Six of these feet carry a 567 g robot that walks either way up, so twelve are needed a year. Two cams, each 18.2 mm across and 4.4 wide, keep the foot level and move it round an upright circle of 5 mm radius; take the midpoint between their centres, which are 26 mm apart, as datum. On each side of the robot three feet, their cams a third of a turn apart, lie side by side at 5.2 mm pitch and pass through a slot 78.5 mm long. Rubber strips, 50 × 5.5 × 2 mm with corners rounded to 1 mm, are the treads, and their outer edges must lie 21.5 mm above and below the datum. One foot at a time carries half the robot, about 3 N, and the robot must not tip forward or back. Mass is very tight.

The foot is a flat plate, 60 × 36 × 4.6 mm, leaving 0.6 mm to its neighbour. Moving 5 mm each way it sweeps 70 mm, inside the 78.5 mm slot. Between its rounded corners the tread lies flat for 48 mm; shifted at most 4.3 mm while it carries, this still reaches 19.7 mm ahead of and behind the middle.

PLA is stiff, and 3 N asks little of it. The plate prints flat with light infill, so the holes stand upright; one jig reams both, which keeps all feet at the same spacing. At 18.5 mm they have 0.3 mm play on the cams.

A groove 2.2 mm wide and 2 mm deep runs round the edge between 1.2 mm lips. The upper lip overhangs it in printing and needs support, which is pulled out sideways. The rubber is glued into its upper and lower runs and stands 3.5 mm proud, so the foot walks either way up.

Two triangular windows, 25 × 7.5 mm, save mass where neither cam nor tread needs material.

CAD program (build123d, mm):

```python
"""Foot, lying flat as printed. The origin is the midpoint between the cams' centres; y points up in the robot."""

from build123d import *

LEAD_IN = 0.4
SHAFT_X = 13  # driven shaft at +, second shaft at -
FOOT_L, FOOT_H, FOOT_T, FOOT_R = 60, 36, 4.6, 2.5
FOOT_HOLE_D = 18.5
FOOT_LIP, FOOT_GROOVE = 1.2, 2
WINDOW_W, WINDOW_H, WINDOW_RAIL = 25, 7.5, 3

with BuildPart() as foot:
    with BuildSketch():
        RectangleRounded(FOOT_L, FOOT_H, FOOT_R)
    extrude(amount=FOOT_T / 2, both=True)
    with BuildSketch():  # groove for the tread
        Rectangle(2 * FOOT_L, 2 * FOOT_H)
        RectangleRounded(FOOT_L - 2 * FOOT_GROOVE, FOOT_H - 2 * FOOT_GROOVE, FOOT_R, mode=Mode.SUBTRACT)
    extrude(amount=FOOT_T / 2 - FOOT_LIP, both=True, mode=Mode.SUBTRACT)
    with GridLocations(2 * SHAFT_X, 0, 2, 1):
        Hole(FOOT_HOLE_D / 2)
    chamfer([e for e in foot.edges().filter_by(GeomType.CIRCLE) if e.radius > FOOT_R + 1], LEAD_IN / 2)
    with BuildSketch():
        rail = FOOT_H / 2 - WINDOW_RAIL
        with PolarLocations(0, 2):
            Polygon((WINDOW_W / 2, rail), (-WINDOW_W / 2, rail), (0, rail - WINDOW_H), align=None)
    extrude(amount=FOOT_T, both=True, mode=Mode.SUBTRACT)

result = foot.part
```
